Each rover wheel carries its tread in two equal halves that slide onto a drum from either end, so that students can try other patterns. The drum is 176 mm across and 106 long. Each end has four notches, 90 degrees apart: 10 mm round, centred 91 mm from the axis, 6 deep. End covers 180 mm across are screwed to the drum and shut the halves in. The finished wheel is 200 mm across and sinks about 15 mm into dry sand or ash. It carries 81 N, and a blocked wheel pushes 200 N at the rim, possibly all through one half. Eight are needed a year, for use in sun.

With eight a year and patterns that change, a mould can't pay, so I print the half tread in ASA, which stands sunlight.

The ring is 5.2 mm thick, with a bore 0.3 mm clear of the drum all round. At 52.8 mm wide it ends 0.2 mm short of the cover, which therefore tightens on the drum. Twelve blades, 5 mm thick and 6.4 high, stand 30 degrees apart. At 15 mm of sinkage the leading contact arc is 32 degrees, so one is always in the soil. All 200 N at one blade's tip bends its root with about 6 MPa.

Four lugs reach into the drum's notches. At 20 N m each carries about 57 N, some 11 MPa on its flank. A rib 4.5 mm wide runs round the inner edge and meets the other half's.

It prints standing on that rib. The lugs start with a 45 degree cone, so nothing needs support.

CAD program (CadQuery, mm):

```python
"""Tread ring."""

import cadquery as cq

LEAD_IN = 0.5
GAP = 0.3  # between cut, bent or printed pieces
WHEEL_R = 100
TREAD_R, TREAD_W, RIB_W = 93.5, 106, 9
GROUSERS, GROUSER_T = 12, 5
RIM_SCREWS = 4
EDGE = TREAD_W / 2
RING_W = EDGE - 0.2  # the covers bear on the drum, not on the printed rings
DRUM_D = 176
LUG_D, LUG_R, LUG_DEPTH = 10, 91, 6

bore, width, lug = DRUM_D / 2 + GAP, RING_W, LUG_D / 2 - GAP
blade = [(TREAD_R - 1, 0), (WHEEL_R - 0.1, 0), (WHEEL_R - 0.1, width - 3), (TREAD_R + 1, width), (TREAD_R - 1, width)]
grouser = (
    cq.Workplane("XZ")
    .polyline(blade)
    .close()
    .extrude(GROUSER_T / 2, both=True)
    .edges("|Z and >X")
    .fillet(1.5)
)

ring = (
    cq.Workplane("XZ")
    .moveTo(bore + LEAD_IN, 0)
    .lineTo(WHEEL_R, 0)
    .lineTo(WHEEL_R, RIB_W / 2 - 2)
    .tangentArcPoint((WHEEL_R - 2, RIB_W / 2), relative=False)
    .lineTo(TREAD_R, RIB_W / 2)
    .lineTo(TREAD_R, width)
    .lineTo(bore, width)
    .lineTo(bore, LEAD_IN)
    .close()
    .revolve(360, (0, 0, 0), (0, 1, 0))
)
for k in range(GROUSERS):
    ring = ring.union(grouser.rotate((0, 0, 0), (0, 0, 1), 360 * k / GROUSERS))

# lugs that take the torque from the drum
shoulder = width - LUG_DEPTH / 2
drum_lug = (
    cq.Workplane("XZ")
    .polyline([(0, shoulder - 2.5), (lug - 2.5, shoulder - 2.5), (lug, shoulder), (lug, width), (0, width)])
    .close()
    .revolve(360, (0, 0, 0), (0, 1, 0))
    .translate((LUG_R, 0, 0))
    .intersect(cq.Workplane("XY").circle(bore + 1).extrude(width))
)
for k in range(RIM_SCREWS):
    ring = ring.union(drum_lug.rotate((0, 0, 0), (0, 0, 1), 360 * k / RIM_SCREWS))

result = ring
```
